A small vehicle's driven axle needs the left half of its oil-filled gear case, 200 a year. Depths run from the middle of the joint's 0.5 mm gasket, lengths from the first shaft's axis, and angles upward from the line to the third shaft, which rises 20 degrees. Bearings of 47 x 12 mm at 0 and 35 x 11 mm at 94 and 157.75 mm start 37 mm deep; a 158 mm gear turns on the first axis, 15 to 35 mm deep. Around that axis an axle flange bears 61 mm out, with a 42 mm spigot and four M8 screws on a 72 mm circle at 10, 130, 190 and 310 degrees; it brings 170 N m of bending. The right half's eight M6 screws lie 96 mm from the first axis at ±85 and ±140 degrees, 79 mm from the second at ±82 and 67 mm from the third at ±35. Its 6 mm dowels lie 96 mm from the first axis at 180 degrees and 67 mm from the third at -82. Oil is filled, drained and vented here.

At 200 a year a sand pattern pays and a die does not, so the half is cast in A356 with 6 mm walls and 2 degrees of draft. A core forms the room. Its 83 mm radius round the first shaft shrinks with the draft, and still leaves about 2.5 mm round the gear at the deep end.

Bosses rise only where something bears: three at the shafts, the first up to the flange's pad, and three for M10x1 plugs and breather. Milling adds the joint face, seats of 47.01 and 35.01 mm into which the outer rings slide, and the 42 mm register. A 1 mm lead-in helps each ring to enter.

The dowel holes are 5.98 mm, so the pins stay in this half, and are held to a position of 0.04 mm because they align the seats of both halves. The flange's M8 threads are 17 mm deep, two diameters, since aluminium threads are weak.

The part in CadQuery (millimetres):

```python
"""Left case half."""

from math import acos, cos, degrees, radians, sin, tan
import cadquery as cq

PITCH = {3: 0.5, 4: 0.7, 5: 0.8, 6: 1, 8: 1.25, 10: 1.5, 12: 1.75, 16: 2}  # ISO metric coarse
SIDES = (1, -1)  # right, left
BORE_35 = 35.01
BORE_47 = 47.01
DOWEL_GRIP = 0.02
CAST_STOCK, DRAFT = 2, 2
CASE_RISE = 20
GASKET_T = 0.5
FIRST_MODULE = 1.25
FINAL_MODULE = 2
PINION_TEETH = 17
COUNTER_TEETH = 85
FINAL_TEETH = 77
COUNTER_U = FINAL_MODULE * (PINION_TEETH + FINAL_TEETH) / 2
INPUT_U = COUNTER_U + FIRST_MODULE * (PINION_TEETH + COUNTER_TEETH) / 2
CASE_ROOM = [(0, 83), (COUNTER_U, 66), (INPUT_U, 54)]  # centre and radius of the room round each shaft
CASE_DEEP, CASE_WALL, CASE_LIP, CASE_PAD, CASE_BOSS, PLUG_BOSS = 37, 6, 10, 61, 54, 49
CASE_PARTING = GASKET_T / 2 - CAST_STOCK
LUG_OUT, LUG_R, LUG_H = 13, 9, 14
LEAD_IN = 1
PLUG_R = 10
SPIGOT_BORE = 42
SCREW_LUGS = [(k, way * angle) for k, angle in ((0, 140), (0, 85), (1, 82), (2, 35)) for way in SIDES]
DOWEL_LUGS = [(0, 180), (2, 82)]
PLUGS = [(-22, 62), (105, 44), (70, -48)]  # drain, filler, breather, the second number downward; filled to the filler, the second shaft's 109 mm gear dips 12 and the 62 mm pocket for bevel gears on the first axis 21
FLANGE_CIRCLE = 72
FLANGE_ANGLES = (30, 150, 210, 330)
FLANGE_THREAD = 17


def polar(r, angle, centre=(0, 0)):
    return centre[0] + r * cos(radians(angle)), centre[1] + r * sin(radians(angle))


def case_outline(out, z):
    """The gear case's outline, out from the room round its three shafts."""
    (u0, r0), _, (u2, r2) = [(u, r + out) for u, r in CASE_ROOM]
    slant = degrees(acos((r0 - r2) / (u2 - u0)))
    return (
        cq.Workplane("XY", origin=(0, 0, z))
        .moveTo(*polar(r0, slant))
        .threePointArc((-r0, 0), polar(r0, -slant))
        .lineTo(*polar(r2, -slant, (u2, 0)))
        .threePointArc((u2 + r2, 0), polar(r2, slant, (u2, 0)))
        .close()
    )


def holes(z, points, d, depth):
    """Holes downward from a height."""
    return cq.Workplane("XY", origin=(0, 0, z)).pushPoints(points).circle(d / 2).extrude(-depth)


def drill_depth(d, thread):
    return thread + 2 * PITCH[d]


def lug_points(lugs, side, out=LUG_OUT):
    return [polar(CASE_ROOM[k][1] + out, side * angle, (CASE_ROOM[k][0], 0)) for k, angle in lugs]


def flange_points(side):
    return [polar(FLANGE_CIRCLE / 2, angle + side * CASE_RISE) for angle in FLANGE_ANGLES]


def case_bosses():
    """Centre, radius and height of each boss on the case half."""
    return [
        ((0, 0), 45, CASE_PAD),
        ((COUNTER_U, 0), 25, CASE_BOSS),
        ((INPUT_U, 0), 25, CASE_BOSS),
        *[(p, PLUG_R, PLUG_BOSS) for p in plug_points],
    ]


def case_bores():
    """Centre, diameter and the two ends of each bore: seats for 6005 and 6202."""
    wide, narrow = (CASE_DEEP + width for width in (12, 11))
    return [
        (0, BORE_47, CASE_DEEP, wide),
        (0, SPIGOT_BORE, wide, CASE_PAD),
        (COUNTER_U, BORE_35, CASE_DEEP, narrow),
        (COUNTER_U, 30, narrow, narrow + 1),
        (INPUT_U, BORE_35, CASE_DEEP, narrow),
        (INPUT_U, 30, narrow, narrow + 1),
    ]


def case_mouths():
    """Centre, diameter and height of the mouths that a bearing enters from inside, and of those that a seal enters from outside."""
    return [(u, d, start) for u, d, start, _ in case_bores() if start == CASE_DEEP], [(0, SPIGOT_BORE, CASE_PAD)]


def case_room():
    """What the core leaves."""
    return (
        case_outline(0, CASE_PARTING)
        .extrude(CASE_DEEP - CASE_PARTING, taper=DRAFT)
        .faces(">Z")
        .edges()
        .fillet(3)
    )


side = -1
plug_points = [(u, -v) for u, v in PLUGS]

joint, slope, low = GASKET_T / 2, tan(radians(DRAFT)), CASE_PARTING
part = (
    case_outline(CASE_WALL, low)
    .extrude(CASE_DEEP + CASE_WALL - low, taper=DRAFT)
    .faces(">Z")
    .edges()
    .fillet(4)
)
part = part.union(case_outline(CASE_LIP, low).extrude(7 - low, taper=DRAFT))

lugs = SCREW_LUGS + DOWEL_LUGS
lug_width = 2 * LUG_R + 1
for p, (_, angle) in zip(lug_points(lugs, side, LUG_OUT - 6), lugs):
    part = part.union(
        cq.Workplane("XY", origin=(0, 0, low))
        .pushPoints([p])
        .slot2D(12 + lug_width, lug_width, side * angle)
        .extrude(LUG_H - low, taper=DRAFT)
    )

for centre, r, top in case_bosses():
    rise = top + CAST_STOCK * (top != CASE_BOSS) - low
    part = part.union(
        cq.Workplane(obj=cq.Solid.makeCone(r + rise * slope, r, rise, cq.Vector(*centre, low)))
    )

part = part.cut(case_room())
part = part.intersect(
    cq.Workplane("XY", origin=(0, 0, joint)).box(600, 300, CASE_PAD - joint, centered=(True, True, False))
)

for u, d, start, end in case_bores():
    part = part.cut(holes(end, [(u, 0)], d, end - start))
for way, mouths in zip(SIDES, case_mouths()):
    for u, d, z in mouths:
        mouth = cq.Solid.makeCone(d / 2 + LEAD_IN, d / 2, LEAD_IN, cq.Vector(u, 0, z), cq.Vector(0, 0, way))
        part = part.cut(cq.Workplane(obj=mouth))

part = part.cut(holes(LUG_H, lug_points(SCREW_LUGS, side), 6, LUG_H))
part = part.cut(holes(LUG_H, lug_points(DOWEL_LUGS, side), 6 + side * DOWEL_GRIP, LUG_H))
part = part.cut(holes(CASE_PAD, flange_points(side), 8, FLANGE_THREAD))
part = part.cut(holes(CASE_PAD, flange_points(side), round(8 - PITCH[8], 1), drill_depth(8, FLANGE_THREAD)))
part = part.cut(holes(PLUG_BOSS + CAST_STOCK, plug_points, 2 * PLUG_R + 2, CAST_STOCK))
part = part.cut(holes(PLUG_BOSS, plug_points, 10, PLUG_BOSS - CASE_DEEP))  # M10 x 1

result = part
```
